A clamp's grip on thin sheet is set by packing between its jaw block and the jaw plate below it. The fitter tries thicknesses from 0.1 to 1.5 mm, in steps of 0.05, until the toggle just locks; 0.5 mm is the usual start. Draw that one.

Datum: the line through the plate's fixings, two M6 screws 30 mm apart with a 6 mm dowel midway. The block's seat is 48.5 mm wide. It runs from 20 mm behind the line to a step 8 mm in front. A slot, 21 mm wide and 11 deep, is cut into the middle of its rear edge. The block's upright corners, at the rear and at the slot's mouth, are chamfered 0.4 mm; the rim of the seat is left square.

The joint carries 4.7 kN, and 24.3 kN as a static limit. Spatter and dust collect on any ledge. One is fitted per clamp, 1,000 a year.

Steps of 0.05 mm only mean something if the strip holds its gauge, so the shim is cut from hardened spring steel strip. One laser outline serves every thickness.

It fills the block's seat but stays 0.4 mm inside the outline and round the slot, with its corners behind the chamfers, so no thin edge sticks out to catch spatter or fingers. That makes it 26.2 × 47.7 mm. At the front it stops 1.4 mm short of the step, so it cannot ride up there and tilt the plate.

Three holes of 6.6 mm clear the screws and the dowel, so the shim itself locates nothing. About 900 mm² remain, so 24.3 kN averages 27 MPa. The edges are tumbled, since a burr would count as thickness.

The model, in CadQuery:

```python
"""Jaw shim. x runs forward, with the line of fixings at x = 109; y runs across from the dowel, and z up from the jaw plate."""

import cadquery as cq

CLEARANCE = {2: 2.4, 2.5: 2.9, 3: 3.4, 5: 5.5, 6: 6.6, 8: 9}
EDGE = 0.4
JAW_SHIM_T = 0.5  # picked from 0.1 to 1.5 in steps of 0.05, to set the grip and to take up wear
JAW_PLATE_X1 = 117
JAW_SCREW_X = 109
JAW_SCREW_Y = 15
BLOCK_W = 48.5
BLOCK_X0 = 89
BLOCK_SLOT = (21, 11)

slot = (
    cq.Workplane("XY", origin=(BLOCK_X0, 0, 0))
    .rect(2 * (BLOCK_SLOT[1] + EDGE), BLOCK_SLOT[0] + 2 * EDGE)
    .extrude(JAW_SHIM_T)
    .edges("|Z")
    .fillet(EDGE)
)

shim = (
    cq.Workplane("XY", origin=(BLOCK_X0 + EDGE, 0, 0))  # its corners stay behind the block's chamfers
    .box(
        JAW_PLATE_X1 - BLOCK_X0 - 1 - 2 * EDGE,
        BLOCK_W - 2 * EDGE,
        JAW_SHIM_T,
        centered=(False, True, False),
    )
    .cut(slot)
    .faces(">Z")
    .workplane(origin=(0, 0, 0))
    .pushPoints([(JAW_SCREW_X, y) for y in (-JAW_SCREW_Y, 0, JAW_SCREW_Y)])
    .hole(CLEARANCE[6])
)

result = shim
```
